- Hinge pin for the tilting wrist of a small posable robot model. It also carries the spring that gives the wrist its grip.
- Datum: middle of the fork, y = 0; the pin goes in last, from +y.
- Fork: cheeks from 10.5 to 15.5 mm on each side. The +y cheek is bored 5.5 mm, the −y cheek 3 mm.
- Wrist body: hollow, with a 3 mm hole in each side wall, from y = −9.5 to −6 and from 6 to 7.5; tilts ±121.5°.
- On the pin: a 0.5 mm washer at y = 7.5, then a coil spring of 5 mm outside and 3.4 mm inside diameter. The spring needs 4.7 mm of length to give about 30 N.
- Worst load: 200 N across the pin, centred on y = 7, when someone forces the wrist against its stop.
- Covers hide both ends, with room for a low head.
- Yearly need: 3,000.

Washer and spring end at y = 7.5 + 0.5 + 4.7 = 12.7, so something must back the spring there. I let the pin do it. Under its head is a seat 5.5 mm across and 2.8 mm long, knurled to press into the +y cheek. The 7 × 1 mm head stops on the cheek's outer face, which puts the seat's end at 12.7 and sets the spring without adjustment.

The journal is 2.96 mm across and reaches y = −15, so 4.5 mm of it lies in the far cheek. Its tip is chamfered to find the holes.

The 200 N acts 5.7 mm from the seat. With the pin as a beam between seat and far cheek, it bends with about 340 MPa. That leaves little margin to the yield of drawn free-cutting bar, so a forced wrist has to be tested. The pin is turned from bar and zinc-plated.

The part in CadQuery (millimetres):

```python
"""Wrist pin. Its knurled seat is pressed into one cheek as far as the head, and backs the spring; its tip lies in the other cheek.
Drawn along Z, which points to the fork's +y; z = 0 is the underside of the head, at y = 15.5."""

import cadquery as cq

LEAD_IN = 0.3
PIN_PRESS = 0.024
PIN_EASE = 0.04
WRIST_PIN_D, WRIST_PIN_L, WRIST_PIN_HEAD, WRIST_PIN_SEAT = 3, 30.5, (7, 1), (5.5, 2.8)  # the pin goes in last, with the spring on it

(head_d, head_t), (seat_d, seat_l) = WRIST_PIN_HEAD, WRIST_PIN_SEAT
tight, free = (seat_d + PIN_PRESS) / 2, (WRIST_PIN_D - PIN_EASE) / 2

result = (
    cq.Workplane("XZ")
    .polyline([(0, head_t), (head_d / 2, head_t), (head_d / 2, 0), (tight, 0), (tight, LEAD_IN - seat_l), (tight - LEAD_IN, -seat_l), (free, -seat_l),
               (free, 2 * LEAD_IN - WRIST_PIN_L), (free - 2 * LEAD_IN, -WRIST_PIN_L), (0, -WRIST_PIN_L)])
    .close()
    .revolve(360, (0, 0, 0), (0, 1, 0))
)
```
